This wall closes one side of a grab's hollow steel post, between two webs that are 76 mm apart, 10 mm thick and 112 mm wide. Heights are measured down from the post's top flange. The wall's outer face stands 56 mm from the post's axis to about 320 mm down, then follows the webs' flare to about 175 mm from the axis at 490 mm down. A head plate covers its outside to 89 mm. Two hose ends, 22 mm thick and 40 mm apart, pass through it at 45°, between 90 and 130 mm down. Below them hangs a 5 kg valve block on two M10 screws, 213 mm down and 26 mm either side of the middle. The post is stretched with 230 kN. Thirty are needed a year, for outdoor work.

At the hose ends the webs alone can carry the post: 230 kN over 2 × 112 × 10 mm² is 103 MPa. The wall can therefore give up most of its width there. Two 22 mm ends at 40 mm centres span 62 mm, so the window is 64 mm wide and leaves a 6 mm strip at each edge. It is 56 mm high, because the hoses cross the wall at a slant, and its corners have 8 mm radii.

The wall is one strip of 10 mm S355, 76 mm wide, with a single bend of 25 mm inside radius that follows the flare. One bent strip avoids a cross weld where the post widens.

The valve's screws get M10 threads straight in the plate, 10 mm deep, equal to their diameter. They are tapped after welding, so that heat does not spoil them.

The model, in CadQuery:

```python
"""Valve side: x outward from the post's axis, y up, z across the wall; the underside of the post's top flange is at y = 1001."""

import math

import cadquery as cq

POST_X = 56
POST_Y = 48
POST_T = 10
POST_IN = POST_Y - POST_T
FLANGE_T = 19
FLANGE_TOP = 1020
POST_TOP = FLANGE_TOP - FLANGE_T
SIDE_LINE, SIDE_BEND = [(POST_X - POST_T / 2, POST_TOP), (POST_X - POST_T / 2, 672), (172, 510)], 25
VALVE_TOP = 815
VALVE_SCREW_Y = 26
VALVE_SCREW_DOWN = 27
WINDOW = (56, 64)
WINDOW_R = 8
WINDOW_Z = 892


def folded(line, t, radius, depth):
    """Plate bent along its middle line, reaching depth to each side."""
    (x, top), (_, bend), (end_x, end_y) = line
    angle = math.atan2(end_x - x, bend - end_y)
    h = t / 2
    miter = h * math.tan(angle / 2)
    dx, dy = h * math.cos(angle), h * math.sin(angle)
    inner = (x + h, bend + miter)
    outer = (x - h, bend - miter)
    return (
        cq.Workplane("XY")
        .polyline([
            (x + h, top),
            inner,
            (end_x + dx, end_y + dy),
            (end_x - dx, end_y - dy),
            outer,
            (x - h, top),
        ])
        .close()
        .extrude(depth, both=True)
        .edges("|Z").edges(cq.selectors.NearestToPointSelector((*inner, 0)))
        .fillet(radius)
        .edges("|Z").edges(cq.selectors.NearestToPointSelector((*outer, 0)))
        .fillet(radius + t)
    )


VALVE_SCREWS = [(VALVE_TOP - VALVE_SCREW_DOWN, s * VALVE_SCREW_Y) for s in (-1, 1)]

face = cq.Workplane("YZ", origin=(POST_X, 0, 0))
opening = (
    face.center(WINDOW_Z, 0)
    .placeSketch(cq.Sketch().rect(*WINDOW).vertices().fillet(WINDOW_R))
    .extrude(-POST_T)
)
screws = face.pushPoints(VALVE_SCREWS).circle(5).extrude(-POST_T)

result = folded(SIDE_LINE, POST_T, SIDE_BEND, POST_IN).cut(opening).cut(screws)
```
